Behind the rear bearing of a servo motor sits a wave washer that needs something to push against. The same piece must keep grease and dust away from the encoder just behind it. Measure from the piece's front face on the shaft axis, y up, in mm.
- Wave washer: 46.6 outside, 39.2 inside, pushing rearward with 90 N.
- Bracket: flat seat 56 across, and two posts with M3 threads, 5.5 deep, at (0, ±31.5); the way to the posts is 12.7 wide.
- Shaft: turns at up to 3,000 rpm through the middle, 9.4 across at the front face and thinner behind.
- Encoder: screw heads 5 across at (0, ±17) begin 2.2 behind the front face.
- Temperature about 100 °C; 20,000 a year.

A flat plate does both jobs, so it is stamped from S355 sheet, tumbled and zinc-plated. It is 1.52 mm thick, which leaves 0.7 mm to the encoder's screw heads. Each screw carries only 45 N from the washer.

The disc is 55 mm across: it covers the whole washer and drops into the 56 mm seat. Two ears, 8 mm wide, reach the posts and pass through the 12.7 mm way. Radii of 2 mm join them to the disc, so the blank has no sharp inner corners. The screw holes are 3.4 mm.

The centre hole is 10.5 mm. That leaves a ring of about 0.6 mm round the shaft, narrow enough to hold back most grease and dust without rubbing.

The model, in CadQuery:

```python
"""Bearing cap. It loads the wave washer, and closes round the shaft to a narrow ring that keeps most grease and dust from the encoder."""

import math
import cadquery as cq

CLEAR = {2.5: 2.9, 3: 3.4, 4: 4.5, 6: 6.6, 8: 9}
CAP_D = 55
CAP_BORE = 10.5
CAP_T = 1.52
POST_R = 31.5
POST_D = 8
CAP_POSTS = (90, 270)


def turned(point, angle):
    c, s = math.cos(math.radians(angle)), math.sin(math.radians(angle))
    return (point[0] * c - point[1] * s, point[0] * s + point[1] * c, *point[2:])


def around(radius, angles):
    return [turned((radius, 0), angle) for angle in angles]


def in_corner(edge):
    c = edge.Center()
    return abs(math.hypot(c.x, c.y) - CAP_D / 2) < 0.01 and abs(c.y) > 1


ears = cq.Workplane("XY").slot2D(2 * POST_R + POST_D, POST_D, CAP_POSTS[0]).extrude(CAP_T)

cap = (
    cq.Workplane("XY")
    .circle(CAP_D / 2)
    .extrude(CAP_T)
    .union(ears)
    .edges("|Z")
    .filter(in_corner)
    .fillet(2)
)

cap = (
    cap.faces(">Z")
    .workplane(origin=(0, 0, CAP_T))
    .hole(CAP_BORE)
    .pushPoints(around(POST_R, CAP_POSTS))
    .hole(CLEAR[3])
)

result = cap
```
